At the end of a monitor arm, this piece joins the arm's last block to the plate that holds the screen, and lets the screen tilt.

Datum: the horizontal tilt axis. The block has a round nose of 12 mm radius about it and is 27 mm wide over two friction flanges, each 23 mm across. An M8 bolt along the axis squeezes your piece onto the flanges with 2.5 kN. It is turned from one side only, against a self-clinching nut for a 10.5 mm hole.

In front, the plate turns on a second M8 bolt, at right angles to the axis and level with it. A 36 mm washer lies between plate and piece. This bolt ends 15 mm behind the face that the washer rests on, and must clear the nose. The screen weighs 90 N, 37.5 mm in front of that face. Indoors, 50,000 a year.

Two ears and a web between them make a U, so I fold it from one strip of 2.5 mm S235 in a progressive die and powder-coat it. Mild steel is soft enough for the clinch nut to bite.

The ears are 27 mm apart inside, the width of the block over its flanges, so the bolt's force goes into friction and hardly into bending the ears. They end in a 13 mm radius round the axis and so back the whole 23 mm flange. One ear has an 8.4 mm hole for the bolt, the other 10.5 mm for the nut.

The web's front face stands 29.5 mm from the axis. The second bolt then ends 14.5 mm from it and clears the nose by 2.5 mm. More distance would only add to the tilting moment, now 90 × 67 = 6.0 N m. The web is 48 mm high, and its 8.2 mm centre hole also pilots the strip.

The model, in OpenSCAD:

```openscad
// Tilt bracket.

$fn = 96;

FLANGE = 1;
BOLT_HOLE = 8.2;
CHEEK = 12.5;
BRACKET_T = 2.5;
BRACKET_H = 48;
BRACKET_X = 29.5;
BRACKET_EAR = 13;
EAR_HOLES = [8.4, 10.5];  // the far hole takes a clinch nut
BRACKET_W = 2 * (CHEEK + FLANGE + BRACKET_T);

// A rectangle ending on x = 0, with its two corners there rounded.
module rounded_end(width, height, radius) {
    hull() {
        translate([-height, -width / 2])
            square([height - radius, width]);
        for (side = [1, -1])
            translate([-radius, side * (width / 2 - radius)])
                circle(r = radius);
    }
}

// A bent U along z, open toward -x, with its outside on x = 0.
module channel(width, height, thickness, radius) {
    linear_extrude(height = 2 * BRACKET_H, center = true)
        difference() {
            rounded_end(width, height, radius + thickness);
            translate([-thickness, 0])
                rounded_end(width - 2 * thickness, height, radius);
        }
}

// the sloping edges run from the back plate tangent to the round ear
shoulder = BRACKET_X - 2 * BRACKET_T;

module side_profile() {
    hull() {
        translate([shoulder, -BRACKET_H / 2])
            square([BRACKET_X - shoulder, BRACKET_H]);
        circle(r = BRACKET_EAR);
    }
}

module bracket() {
    difference() {
        intersection() {
            rotate([90, 0, 0])
                linear_extrude(height = BRACKET_W, center = true)
                    side_profile();
            translate([BRACKET_X, 0, 0])
                channel(BRACKET_W, 50, BRACKET_T, BRACKET_T);
        }
        rotate([0, 90, 0])
            cylinder(d = BOLT_HOLE, h = BRACKET_X + 1);
        for (i = [0, 1])
            rotate([i == 0 ? 90 : -90, 0, 0])
                cylinder(d = EAR_HOLES[i], h = BRACKET_W);
    }
}

bracket();
```
